- Carries upright bundles of cables and hoses inside a machine's painted steel frame, one piece on the left and one on the right.
- Datum: the rear face of a 30 mm square post, and the floor.
- It lies against the inner side of that post. A level rail, 30 mm high and centred 850 mm up, runs rearward from the post with its inner side in the same plane.
- Bundles run from about 525 to 1,645 mm above the floor, in lanes 25, 45, 65, 85, 105 and 125 mm behind the post. The left side uses three of them, 40 mm apart, to keep motor cables away from signals.
- Each bundle needs a cable tie at least every 150 mm. Ties are fitted by hand after the frame is up, with about 48 mm of room behind.
- Dry, indoors, no load beyond the lines' weight.
- Two per machine, 80 a year.

The frame is steel and gets painted, so I make the ladder of S235, laser-cut flat from 3 mm sheet, welded to post and rail and coated with them. A flat plate has no hand: the same piece serves left and right.

It is 160 mm wide and 1,140 mm high. The front edge laps the post by 5 mm for welding, and both uprights, 15 mm wide, cross the level rail, which holds the rear one too.

Nine rungs stand 140 mm apart, so each line is tied within the 150 mm asked. Each rung has twelve slots of 4 × 10 mm at a pitch of 10 mm. Every lane falls midway between two slots, and a tie goes in by one and out by the other, so the bundle can't slide sideways. Between slots 6 mm of steel remains, and 5 mm above and below.

The windows between the rungs, 130 × 120 mm, let fingers reach behind.

The part in CadQuery (millimetres):

```python
"""Cable ladder. It is welded along a post; each bundle is tied through two slots of each rung. Origin: middle of the front edge, at the lowest rung."""

import math
import cadquery as cq

TIE_BAR_W, TIE_BAR_T, TIE_SLOT, TIE_SLOT_PITCH = 20, 3, (4, 10), 10
RUNGS_Z, LADDER_Y, STILE_W = range(525, 1650, 140), (1135, 1295), 15  # rungs' heights above the floor; front and rear edges, where the post's rear face is at 1140; width of an upright


def pad(size, at, r):
    """Rectangles of one size, with corner radius r."""
    return (
        cq.Workplane("YZ", origin=(-TIE_BAR_T / 2, 0, 0))
        .pushPoints(at)
        .rect(*size)
        .extrude(TIE_BAR_T)
        .edges("|X")
        .fillet(r)
    )


def tie_slots(start, end):
    """Between the lanes, which lie on whole tens from the piece's origin."""
    return [u + TIE_SLOT_PITCH / 2 for u in range(TIE_SLOT_PITCH * math.ceil(start / TIE_SLOT_PITCH), int(end) - TIE_SLOT_PITCH, TIE_SLOT_PITCH)]


width, rungs = LADDER_Y[1] - LADDER_Y[0], [z - RUNGS_Z[0] for z in RUNGS_Z]

ladder = pad((width, rungs[-1] + TIE_BAR_W), [(width / 2, rungs[-1] / 2)], r=3)
openings = pad(
    (width - 2 * STILE_W, RUNGS_Z.step - TIE_BAR_W),
    [(width / 2, z + RUNGS_Z.step / 2) for z in rungs[:-1]],
    r=5,
)
slots = pad(TIE_SLOT, [(y, z) for y in tie_slots(STILE_W, width - STILE_W) for z in rungs], r=1)

result = ladder.cut(openings).cut(slots)
```
